A ring magnet has to turn on a fixed shaft and drive a pump impeller, all under pond water, at 3,000 rpm. Design what joins the three.

Heights are from the magnet's lower face.
- Magnet: ferrite, 22 across, 32 long, with a 9 bore. Each end has a notch 3 wide and 1.5 deep, 14 long across the middle.
- Shaft: ground ceramic, 5 across.
- A thrust washer, 10 across, lies below with its top at -2.5.
- Impeller: above, in a tubular skirt of 16 bore whose foot is at 34.5. Its driving rib fills 60° inside the skirt, from radius 5.3 outward. Its hub begins at 42.2.

The magnet should turn about 240° freely before it takes the impeller along. Torque is 0.08 N m running and 0.12 at most, but each start strikes a blow of about 2 N m. There is no lubricant but water. 12,000 a year.

Acetal runs on wet ceramic without grease and stands repeated blows, so one acetal moulding is both bearing and coupling. It is moulded through the magnet: a tube in the bore, with a 17 mm flange 2 mm thick at each end. The plastic fills the notches, which carry the torque, so nothing is glued. The bore is drilled to 5.2 mm after moulding, for a true fit on the shaft.

On the upper flange stand a 10 mm hub and one rib, 8 mm high, that fills 60° out to radius 7.7, clear of the skirt by 0.3 mm. With the impeller's own 60° this leaves 360 - 120 = 240° of free turn.

The ribs meet over 2.4 x 7.5 mm. A 2 N m blow at a radius of 6.5 mm is 308 N, or 17 MPa on that face. The stress at the rib's root is higher, an estimated 50 MPa, and needs a life test.

The part in FreeCAD (millimetres):

```python
"""Rotor carrier, the same way up as in the brief. The magnet's lower face is at z = 10, so each height in the brief is z less 10."""

import math
import FreeCAD as App
import Part
from FreeCAD import Vector

DRAFT = 0.6                     # rib and hub; the shaft's bore is straight
STACK_Z, LAMINATION_T, LAMINATIONS = 10, 0.5, 64
STACK_H = LAMINATION_T * LAMINATIONS
MAGNET_D, MAGNET_BORE = 22, 9
SHAFT_D = 5
SHAFT_PLAY = 0.2
CARRIER_FLANGE_D, CARRIER_FLANGE_T, DOG_H, DOG_ANGLE = 17, 2, 8, 60
DOG_HUB_D, DOG_GAP = 10, 0.3                            # the carrier's dog stands on a hub, and each dog runs that clear of the other piece
SKIRT_BORE = 16
VANE_Z = 62


def tan(degrees):
    return math.tan(math.radians(degrees))


def profile(points):
    """A closed outline of straight lines."""
    corners = [Vector(x, 0, z) for x, z in points]
    return Part.Face(Part.makePolygon(corners + corners[:1]))


def revolve(face):
    return face.revolve(Vector(0, 0, 0), Vector(0, 0, 1), 360)


def cone(d0, z0, d1, z1):
    """A drafted pin or bore along z."""
    return Part.makeCone(d0 / 2, d1 / 2, z1 - z0, Vector(0, 0, z0))


def make_magnet():
    magnet = Part.makeCylinder(MAGNET_D / 2, STACK_H)
    magnet = magnet.cut(Part.makeCylinder(MAGNET_BORE / 2, STACK_H))
    # a notch in each end keys it to its carrier
    length = CARRIER_FLANGE_D - 3
    for z in (0, STACK_H):
        magnet = magnet.cut(Part.makeBox(length, 3, 3, Vector(-length / 2, -1.5, z - 1.5)))
    return magnet


DOG_Z = STACK_Z + STACK_H + CARRIER_FLANGE_T
DOG_TOP = DOG_Z + DOG_H


def dog(section, way, start):
    """A sector of that section, which narrows upward (1) or downward (-1): the drafted flanks of the two dogs meet flat."""
    half = DOG_ANGLE / 2
    outlines = []
    for z in (DOG_Z, VANE_Z):
        apex = way * (z - DOG_Z) * tan(DRAFT) / math.sin(math.radians(half))
        corners = [
            Vector(apex, 0, z),
            Vector(apex + SKIRT_BORE, -SKIRT_BORE * tan(half), z),
            Vector(apex + SKIRT_BORE, SKIRT_BORE * tan(half), z),
        ]
        outlines.append(Part.makePolygon(corners + corners[:1]))
    tooth = Part.makeLoft(outlines, True, True)
    tooth = tooth.common(revolve(profile(section)))
    return tooth.rotated(Vector(0, 0, 0), Vector(0, 0, 1), start + half)


def shaft_bore(z0, z1):
    """A water-lubricated bearing on the fixed shaft."""
    r = (SHAFT_D + SHAFT_PLAY) / 2
    return revolve(profile([(0, z0), (r + 0.4, z0), (r, z0 + 0.4), (r, z1 - 0.4), (r + 0.4, z1), (0, z1)]))


foot, hub, tip, grow = STACK_Z - CARRIER_FLANGE_T, DOG_HUB_D / 2, SKIRT_BORE / 2 - DOG_GAP, DOG_H * tan(DRAFT)
carrier = Part.makeCylinder(CARRIER_FLANGE_D / 2, DOG_Z - foot, Vector(0, 0, foot))
carrier = carrier.cut(make_magnet().translated(Vector(0, 0, STACK_Z)))
carrier = carrier.fuse(cone(DOG_HUB_D, DOG_Z, DOG_HUB_D - 2 * grow, DOG_TOP)).removeSplitter()
carrier = carrier.fuse(dog([(hub - 1, DOG_Z), (tip, DOG_Z), (tip - grow, DOG_TOP), (hub - 1, DOG_TOP)], 1, 0)).removeSplitter()
carrier = carrier.cut(shaft_bore(foot, DOG_TOP))

result = carrier
Part.show(result)
```
